- The port one of two arms that hold a drone's trailing nose wheel.
- Datum: the front bolt's axis, on the wheel's centre plane; mm.
- The arm is clamped to the side of a metal knuckle, 7 to port of that plane, by two M3 bolts: one at the datum, the other 10 behind and 4.6 lower.
- The wheel's 6 mm axle lies 62 behind and 53 below the datum.
- The wheel is 86 across and 26 wide, and turns freely at up to 3,500 rpm.
- Worst load on this arm, at the axle: 47 N up and 47 N aft.
- It meets stones, wet grit and rough handling on a runway.
- Five a year.

The wheel needs 13 mm on each side of its centre plane, but the knuckle's face is only 7 mm out. So the arm steps outward by 6.5 mm, which leaves 0.5 mm beside the wheel.

A strip of 3 mm 5052-H32, cut by laser and bent twice, does this without machining, and this alloy takes 30° bends of 3 mm inside radius without cracking. The step starts 22 mm from the front bolt and ends before the tyre's rim comes near.

The arm is 12 mm wide. At the rear bolt the load's moment is 47 x 52 + 47 x 48 = 4,700 N mm. With the 3.2 mm hole taken out, 70 mm³ of section remains: 67 MPa, against a yield near 190.

Seen from the side, it runs along the line of the bolts for 43 mm and then bends down to the axle. There it widens to 14 mm round a 6.1 mm hole. Anodising protects it from wet grit.

The part in CadQuery (millimetres):

```python
"""Port fork arm.

The origin is on the front bolt's axis in the middle of the strip, 8.5 to port of the datum.
x runs aft through the rear bolt, 25 degrees downward, and z points to port.
"""

from math import atan2, cos, degrees, hypot, radians, sin, tan
import cadquery as cq

WHEEL_D = 86
AXLE_D = 6
AXLE_Z = WHEEL_D / 2
TRAIL = 40
FORK_ROOT, FORK_DROOP, FORK_PITCH, FORK_KNEE, FORK_WIDTH, FORK_THICK = (-22, 96), 25, 11, 43, 12, 3
JOGGLE_AT, JOGGLE, JOGGLE_ANGLE = 22, 6.5, 30

# The axle from the front bolt, along and across the fork
aft, up = TRAIL - FORK_ROOT[0], AXLE_Z - FORK_ROOT[1]
droop = radians(FORK_DROOP)
FORK_AXLE = (aft * cos(droop) - up * sin(droop), aft * sin(droop) + up * cos(droop))


def fork_profile():
    """A fork arm from the side, as a block 20 to each side of the strip's middle."""
    x, y = FORK_AXLE
    dx = x - FORK_KNEE
    return (
        cq.Workplane("XY")
        .pushPoints([(FORK_KNEE / 2, 0)])
        .slot2D(FORK_KNEE + FORK_WIDTH, FORK_WIDTH)
        .extrude(20, both=True)
        .pushPoints([(FORK_KNEE + dx / 2, y / 2)])
        .slot2D(hypot(dx, y) + FORK_WIDTH, FORK_WIDTH, degrees(atan2(y, dx)))
        .extrude(20, both=True)
        .pushPoints([FORK_AXLE])
        .circle(FORK_WIDTH / 2 + 1)
        .extrude(20, both=True)
        .pushPoints([FORK_AXLE])
        .circle(AXLE_D / 2 + 0.05)
        .cutBlind(20, both=True)
        .pushPoints([(0, 0), (FORK_PITCH, 0)])
        .circle(1.6)
        .cutBlind(20, both=True)
    )


def bent_strip(middle, radius, thick):
    """A wide strip that is joggled along these points of its middle line, to an inside radius."""
    start, first, second, end = middle
    h = thick / 2
    miter = h * tan(radians(JOGGLE_ANGLE / 2))
    port = [(start[0], start[1] + h), (first[0] - miter, first[1] + h), (second[0] - miter, second[1] + h), (end[0], end[1] + h)]
    starboard = [(start[0], start[1] - h), (first[0] + miter, first[1] - h), (second[0] + miter, second[1] - h), (end[0], end[1] - h)]

    def corner(p):
        return cq.selectors.NearestToPointSelector((p[0], 0, p[1]))

    return (
        cq.Workplane("XZ")
        .polyline(port + starboard[::-1])
        .close()
        .extrude(50, both=True)
        .edges(corner(port[1]) + corner(starboard[2]))
        .fillet(radius)
        .edges(corner(starboard[1]) + corner(port[2]))
        .fillet(radius + thick)
    )


middle = [(-20, 0), (JOGGLE_AT, 0), (JOGGLE_AT + JOGGLE / tan(radians(JOGGLE_ANGLE)), JOGGLE), (120, JOGGLE)]

result = bent_strip(middle, FORK_THICK, FORK_THICK).intersect(fork_profile())
```
